Needed: the upright plate that closes each wing tip of a tailless drone. It limits the flow round the tip and adds side area far aft, which helps to keep the aircraft straight.

Datum: the tip's leading edge on the chord plane, x aft, z up.

- The wing's tip section is 150 mm long, 13.5 mm high above the plane and 7 mm deep below it, and tapers to a blunt rear edge 7 mm high. The plate is fixed to this face.
- Behind it an elevon 50 mm wide swings by up to 25 degrees, and its end stops 2 mm short of the plate.
- The tip's chord plane is 70 mm above the ground when the aircraft lies on its belly.
- Top speed 42 m/s, with gusts from the side.
- Sun, showers and knocks in the van.

The run is 80 a year, two per aircraft.

Weight at the tip costs most in roll, so the plate should be as thin as knocks allow. I choose 2 mm plywood, laser-cut and painted against damp, and glued flat to the wing's end face.

It is 224 mm long and 48 mm high. It starts 5 mm ahead of the wing and runs 69 mm past the glued face, so it shields the elevon's end and puts its area aft. Most of the height, 30 mm, is above the chord plane. Only 18 mm hangs below, which leaves about 50 mm to the ground.

The free tail is the weak place. At 42 m/s it sees about 3.3 N some 27 mm behind the glue, which is only 7 mm high at its rear end. If that strip takes the whole bend, it sees 89 / 4.7 = 19 MPa, about a third of what birch plywood bears along its face grain. Across the grain it bears far less, so the face grain must run fore and aft.

The lower rear corner is stepped forward. The upper and lower edges are smooth curves that meet in front, and the two rear corners are rounded to 1 mm.

The model, in CadQuery:

```python
"""Tip plate, drawn flat: x runs forward, with the tip's leading edge at x = -313, and y runs up from the chord plane."""

import cadquery as cq

PLATE_T = 2
PLATE_TOP = [(-308, 0), (-313, 8), (-327, 16), (-352, 23), (-396, 28), (-470, 30), (-532, 29)]
PLATE_STEP = (-507, 1)
PLATE_KEEL = [(-509, -15), (-450, -18), (-392, -16), (-345, -11), (-315, -5), PLATE_TOP[0]]


def rounded_side(points, r):
    """Edges from the leading end along a spline, round its far corner by r, and straight to the step."""
    curve = cq.Edge.makeSpline([cq.Vector(*p) for p in points])
    corner, step = cq.Vector(*points[-1]), cq.Vector(*PLATE_STEP)
    along = (step - corner).normalized()

    def arc_centre(d):
        tangent = curve.tangentAt(d)
        inward = (along - tangent * along.dot(tangent)).normalized()
        centre = curve.positionAt(d) + inward * r
        foot = corner + along * (centre - corner).dot(along)
        return centre, foot

    # the arc's centre lies r from both the spline and the straight edge
    low, high = 0.9, 1.0
    for _ in range(50):
        d = (low + high) / 2
        centre, foot = arc_centre(d)
        if (centre - foot).Length > r:
            low = d
        else:
            high = d

    curve = curve.trim(curve.paramAt(0), curve.paramAt(d))
    middle = centre + (corner - centre).normalized() * r
    arc = cq.Edge.makeThreePointArc(curve.endPoint(), middle, foot)
    return [curve, arc, cq.Edge.makeLine(foot, step)]


top = rounded_side(PLATE_TOP, 1)
keel = rounded_side(PLATE_KEEL[::-1], 1)
side = cq.Wire.assembleEdges(top + keel[::-1])

plate = cq.Workplane("XY").add(side).toPending().extrude(PLATE_T)

result = plate
```
